Please design the arm that hangs from a rover's suspension hub and passes its swing to a balancing link. Heights are from the pivot axis, widths from the link's plane, inboard positive.

The hub's flat underside is 27 mm below the axis. It is closed by two side plates whose inner faces lie at −33 and +17. They hold your part by two M5 screws each, 36 and 53 mm below the axis, which need threads.

The link ends in a ball joint 153 mm below the axis: ball 9 mm wide with a 6 mm bore, eye 20 mm across. An M6 screw goes through it sideways. The link pushes and pulls along the rover with up to 550 N, and the hub swings 20 degrees each way.

Stay above 175 mm below the axis, because of stones. Two a year, used in sand.

The link works with 550 N at the end of a long arm, so bending rules. Just below the head the lever is 91 mm, which makes 50 N m. A neck 20 mm square has a section modulus of 1,333 mm³ and sees 38 MPa. Aluminium is enough, and at two a year I mill it from a block.

The head is 50 mm wide and fills the space between the side plates, with its top against the hub. It has threads 13 mm deep from both sides. The neck hangs in the link's plane, not under the head's middle, so the link doesn't twist it.

The foot widens to 26 mm and is slotted 9.1 mm wide, which holds the ball on both sides and loads the screw in double shear. The slot goes 16 mm above the ball's centre, so the eye has 6 mm of room. One cheek has a reamed 6.1 mm hole, the other an M6 thread, so no nut is needed. The foot ends 164 mm below the axis.

The part in CadQuery (millimetres):

```python
"""Lever. Seen along the rover: x is inboard, y is up from the pivot."""

import cadquery as cq

BOSS_R = 27
BOSS_Y = (-33, 17)
LEVER_W, LEVER_DROP, LEVER_SCREWS = 20, 153, (-36, -53)
ROD_END_W = 9

half, gap, foot, neck = LEVER_W / 2, ROD_END_W / 2 + 0.05, -LEVER_DROP - 11, LEVER_SCREWS[1] - 9

lever = (
    cq.Workplane("XY", origin=(0, 0, -half))
    .polyline([
        (BOSS_Y[0], -BOSS_R), (BOSS_Y[0], neck), (-half, neck), (-half, foot + 44),
        (-half - 3, foot + 38), (-half - 3, foot), (-gap, foot), (-gap, foot + 27),
        (gap, foot + 27), (gap, foot), (half + 3, foot), (half + 3, foot + 38),
        (half, foot + 44), (half, neck), (BOSS_Y[1], neck), (BOSS_Y[1], -BOSS_R),
    ])
    .close()
    .extrude(LEVER_W)
)

# Corner radii of the outline
corners = {
    5: [(-half, neck), (-half, foot + 44), (-half - 3, foot + 38), (half + 3, foot + 38), (half, foot + 44)],
    4.5: [(half, neck)],
    4.2: [(-gap, foot + 27), (gap, foot + 27)],
    2: [(BOSS_Y[0], neck), (BOSS_Y[1], neck), (-half - 3, foot), (half + 3, foot)],
}
for radius, points in corners.items():
    edges = [lever.edges(cq.selectors.NearestToPointSelector((x, y, 0))).val() for x, y in points]
    lever = lever.newObject(edges).fillet(radius)

# Screw holes in both sides of the boss
for x, depth in zip(BOSS_Y, (13, -13)):
    lever = (
        lever.copyWorkplane(cq.Workplane("YZ", origin=(x, 0, 0)))
        .pushPoints([(y, 0) for y in LEVER_SCREWS])
        .circle(5 / 2)
        .cutBlind(depth)
    )

# Rod end screw, through both cheeks of the fork
for x, diameter in ((-half - 3, 6.1), (half + 3, 6)):
    lever = (
        lever.copyWorkplane(cq.Workplane("YZ", origin=(x, 0, 0)))
        .pushPoints([(-LEVER_DROP, 0)])
        .circle(diameter / 2)
        .cutBlind(-x)
    )

result = lever
```
